A robot's upper arm is two parallel plates. This one is driven by the shoulder servo and swings from 5 degrees below level to 115 above.

Datum: shoulder axis, x toward the elbow, y up when the arm is level.
- Drive: a pack of discs 24 mm across on the servo's horn, with four M3 screws on a 14 mm circle and a 6.2 mm central hole. Stall torque 1.08 N m.
- Elbow at x = 148: an M4 pivot. Collars with 5.9 mm spigots enter from both faces.
- Spacers to the other plate, with 5.9 mm spigots, at (40, -3.5) and (95, -3.5).
- At the elbow 6 mm is free between the neighbouring links, and each collar takes 1 mm of it.
- Another servo's flat top lies 15 mm below the shoulder axis and ends 7.2 mm ahead of it, with a 0.5 mm chamfer. The plate passes over it and must clear it.
- Indoors, dry. Quantity: one a year.

The collars leave 4 mm at the elbow, so this is a 4 mm plate. Plywood is light on a moving arm and is laser cut to any outline.

The servo below limits the hub. A radius of 12 mm, the same as the discs, leaves more than 2 mm under the axis. The lower edge then falls away toward the elbow and still passes the servo's front edge by about 0.4 mm with the arm 5 degrees below level.

Past the servo the plate can be deeper: 29 mm at x = 40, tapering to 23 mm round the elbow. The weakest section is through the axis, where three holes leave a section modulus of 280 mm³. Even the full 1.08 N m gives only 3.9 MPa there, if this plate carries everything. The four screws take 1.08 / (4 × 0.007) = 39 N each.

Holes of 6 mm at elbow and ties take the spigots with 0.1 mm of play, so the screws clamp metal and not wood. The horn's central hole is repeated.

The model, in CadQuery:

```python
"""Main far plate."""

from math import acos, atan2, cos, degrees, hypot, radians, sin
import cadquery as cq

PLY = 4
M3_HOLE = 3.2
M4_BUSH = 6
HORN_SCREW_R = 7
HORN_CENTRE_HOLE = 6.2
MAIN = 148
HUB_DISC_D = 24
MAIN_TIES = [(40, -3.5), (95, -3.5)]


def along(point, length, angle, across=0):
    a = radians(angle)
    return point[0] + length * cos(a) - across * sin(a), point[1] + length * sin(a) + across * cos(a)


def cross(radius):
    return [(radius, 0), (0, radius), (-radius, 0), (0, -radius)]


def belt_outline(*circles):
    """The outline of a belt that runs anticlockwise round circles (x, y, r); a negative r is a hollow."""
    runs = []
    for (x0, y0, r0), (x1, y1, r1) in zip(circles, circles[1:] + circles[:1]):
        out = degrees(atan2(y1 - y0, x1 - x0) - acos((r0 - r1) / hypot(x1 - x0, y1 - y0)))
        runs.append((along((x0, y0), r0, out), along((x1, y1), r1, out), out))
    belt = cq.Workplane("XY").moveTo(*runs[-1][1])
    for (x, y, r), (_, _, first), (leaves, end, last) in zip(circles, runs[-1:] + runs, runs):
        sweep = (last - first) % 360 if r > 0 else -((first - last) % 360)
        belt = belt.threePointArc(along((x, y), r, first + sweep / 2), leaves).lineTo(*end)
    return belt.close()


def horn_holes(plate):
    return (
        plate.pushPoints([(0, 0)])
        .hole(HORN_CENTRE_HOLE)
        .pushPoints(cross(HORN_SCREW_R))
        .hole(M3_HOLE)
    )


def main_plate():
    """Its hub is no larger than the discs, so that the arm passes the base servo when it lies below level."""
    outline = belt_outline((0, 0, HUB_DISC_D / 2), (45, 131.5, 150), (MAIN, 0, 11.5), (85, 409.5, -400))
    return (
        outline.extrude(PLY)
        .faces(">Z")
        .workplane(origin=(0, 0, 0))
        .pushPoints(MAIN_TIES + [(MAIN, 0)])
        .hole(M4_BUSH)
    )


result = horn_holes(main_plate())
```
